- Body of a hand valve on a vacuum pot's cover, for pump or vent.
- Datum: the face on the seal, z = 0, and the vertical axis, x = 0. The seal is a 22/13.7 mm ring, 1.5 mm thick, on the cover.
- Below: a plain sleeve of 13.5 mm bore down to z = -15.5, then a G1/4 back nut 5 mm thick. The valve is turned to any direction before tightening.
- Above: reinforced hose of 10 mm bore.
- Sideways: a stem with a 60° cone, M7 x 1 thread and 8.1 mm piston with an O-ring 9 mm outside, kept in by an M12 x 1 nut. Its knob is 35 mm across and must clear the cover.
- Needs a clear way of 4 mm when open.
- Load: 150 N sideways on the hose, 50.5 mm up. The back nut is tightened with 10 N m, which pulls with about 3.8 kN.
- A second valve stands 48 mm away.
- 600 a year.

A vertical pipe, a side branch and a rib would waste much of a solid block, so the body is investment cast in brass, machined and nickel plated.

The stem's axis is at z = 23.5, which keeps the knob 7.5 mm off the cover. The chamber has to connect behind the seat, so a 4 mm drilling slants up at 12° from the stub's bore. The rib at the back gives it metal. From the seat, a 5.5 mm bore leads up through four barbs, 11.5 mm over 10.5 mm.

The stub is 22 mm long and threaded only on its lower half. It turns freely in the sleeve until the nut draws it down. A 19 mm hexagon holds it meanwhile. The nut's 3.8 kN pulls the hollow, threaded stub with about 72 MPa, and keeps the seal's ring closed under the hose load's 7.6 N m.

The side branch is bored 8.2 mm for the O-ring, a 20 % squeeze. Its mouth opens to 9.4 mm, so the ring enters without being cut.

The model, in CadQuery:

```python
"""Valve body."""

from math import cos, radians, tan
import cadquery as cq

G14 = 13.16
BODY_AF, BODY_HEX, BODY_D, STEM_Z, COLLAR_D, COLLAR_Z, BARB_Z = 19, 5, 12, 23.5, 13.5, 35.5, 38.5
RIB_W, RIB_FOOT, RIB_HEAD, RIB_H = 8, 9, 15, 30
BARB_D, BARB_ROOT, BARB_PITCH, BARBS = 11.5, 10.5, 4, 4  # for hose of 10 bore
BODY_H = BARB_Z + BARBS * BARB_PITCH
BONNET_NECK, BONNET_M, BONNET_FROM, BONNET_TO, BONNET_NOSE, BONNET_END = 11, 12, 13, 22, 10.6, 26
BODY_STUB = 22
INLET_D, INLET_DEPTH, OUTLET_D = 8, 12, 5.5
PASSAGE_D, PASSAGE_X, PASSAGE_ANGLE, SEAT_X = 4, -8, 12, -3.8
PITCH, TURNS = 1, 4  # of stem and bonnet threads; shut to open
STEM_M = 7
STEM_THREAD = 8.5
STEM_RELIEF = 1.5
PISTON_L = 6
SHOULDER_X = BONNET_END - TURNS * PITCH  # opened, this shoulder of the stem meets the packing nut
PISTON_X = SHOULDER_X - PISTON_L
THREAD_X = PISTON_X - STEM_RELIEF - STEM_THREAD
CHAMBER_D, CHAMBER_TAP_X = 6, THREAD_X - 3 * PITCH  # room for the tap's lead and the seat's wear
GLAND_D, GLAND_X, MOUTH_D, LEAD_IN = 8.2, PISTON_X - 1, 9.4, 2  # the mouth is wider than the free O-ring


def turned(outline):
    """A round piece about Z, from the (radius, z) corners of its outline."""
    points = [(0, outline[0][1]), *outline, (0, outline[-1][1])]
    return cq.Workplane("XZ").polyline(points).close().revolve(360, (0, 0), (0, 1))


def turned_bonnet(outline):
    """A round piece about the stem's axis, from the (x, radius) corners of its outline."""
    points = [(outline[0][0], 0), *outline, (outline[-1][0], 0)]
    return (cq.Workplane("XZ", origin=(0, 0, STEM_Z))
            .polyline(points).close().revolve(360, (0, 0), (1, 0)))


def point(d, angle=118):
    """Length of a drill's point."""
    return d / 2 / tan(radians(angle / 2))


def drilled(d, depth, angle=118):
    """A blind hole from z = 0 down, ending in the drill's point."""
    return (cq.Workplane("XZ")
            .polyline([(0, 0), (d / 2, 0), (d / 2, -depth), (0, -depth - point(d, angle))]).close()
            .revolve(360, (0, 0), (0, 1)))


def hex_outline(af, z0, z1):
    """The turned outline that bevels a hexagon's corners at 30 degrees."""
    flat, corner = af / 2 - 0.2, af * 0.6
    bevel = (corner - flat) * tan(radians(30))
    return [(flat, z0), (corner, z0 + bevel), (corner, z1 - bevel), (flat, z1)]


def hexagon(af, height):
    return (cq.Workplane("XY").polygon(6, af / cos(radians(30))).extrude(height)
            .intersect(turned(hex_outline(af, 0, height))))


STUB_OUTLINE = [(G14 / 2 - 1, -BODY_STUB), (G14 / 2, 1 - BODY_STUB), (G14 / 2, 0)]
BARB_OUTLINE = [(r, BARB_Z + k * BARB_PITCH + z) for k in range(BARBS)
                for r, z in ((BARB_ROOT / 2, 0), (BARB_ROOT / 2, 0.8), (BARB_D / 2, 1.3), (BARB_D / 2, 2))] + [(BARB_ROOT / 2 - 0.5, BODY_H)]


def valve_outside():
    """The cast shape of the valve body between its three turned ends."""
    rib = (cq.Workplane("XZ")
           .polyline([(0, 1), (0, RIB_H), (-RIB_HEAD, RIB_H), (1 - RIB_FOOT, 1)]).close()
           .extrude(RIB_W / 2, both=True)
           .edges(cq.selectors.BoxSelector((-RIB_HEAD - 1, -RIB_W, BODY_HEX), (-1, RIB_W, RIB_H + 1)))
           .fillet(3))
    barrel = turned([(BODY_AF / 2 - 1, BODY_HEX), (BODY_D / 2, BODY_HEX + 3), (BODY_D / 2, COLLAR_Z - 0.5),
                     (COLLAR_D / 2, COLLAR_Z), (COLLAR_D / 2, BARB_Z)])
    neck = (cq.Workplane("YZ", origin=(0, 0, STEM_Z))
            .circle(BONNET_NECK / 2).extrude(BONNET_FROM - 2 * PITCH))
    return (rib
            .union(hexagon(BODY_AF, BODY_HEX).rotate((0, 0, 0), (0, 0, 1), 30))
            .union(barrel)
            .union(neck))


def passage():
    """The slanted drilling that runs up the rib to the back of the seat."""
    rise, slant = STEM_Z + BODY_STUB, radians(PASSAGE_ANGLE)
    return (drilled(PASSAGE_D, rise / cos(slant) - 0.3)
            .rotate((0, 0, 0), (0, 1, 0), 180 - PASSAGE_ANGLE)
            .translate((PASSAGE_X + rise * tan(slant), 0, -BODY_STUB)))


bevel = (BONNET_M - BONNET_NOSE) / 2
bonnet = turned_bonnet([(0, BONNET_NOSE / 2), (BONNET_FROM, BONNET_NOSE / 2), (BONNET_FROM, BONNET_M / 2),
                        (BONNET_TO - bevel, BONNET_M / 2), (BONNET_TO, BONNET_NOSE / 2), (BONNET_END, BONNET_NOSE / 2)])

# gland, stem thread, chamber and seat
bore = turned_bonnet([(BONNET_END, MOUTH_D / 2), (BONNET_END - LEAD_IN, GLAND_D / 2),
                      (GLAND_X, GLAND_D / 2), (GLAND_X, STEM_M / 2),
                      (CHAMBER_TAP_X, STEM_M / 2), (CHAMBER_TAP_X, CHAMBER_D / 2),
                      (SEAT_X + point(CHAMBER_D - PASSAGE_D), CHAMBER_D / 2), (SEAT_X, PASSAGE_D / 2),
                      (PASSAGE_X - 1, PASSAGE_D / 2), (PASSAGE_X - 1 - point(PASSAGE_D), 0)][:-1]
                     ).union(drilled(PASSAGE_D, BONNET_END - PASSAGE_X + 1)
                             .rotate((0, 0, 0), (0, 1, 0), 90)
                             .translate((BONNET_END, 0, STEM_Z)))
outlet = drilled(OUTLET_D, BODY_H - STEM_Z).translate((0, 0, BODY_H))
inlet = (drilled(INLET_D, INLET_DEPTH, 140)
         .rotate((0, 0, 0), (1, 0, 0), 180)
         .translate((0, 0, -BODY_STUB)))

result = (valve_outside()
          .union(turned(STUB_OUTLINE))
          .union(turned(BARB_OUTLINE))
          .union(bonnet)
          .cut(bore)
          .cut(outlet)
          .cut(inlet)
          .cut(passage()))
```
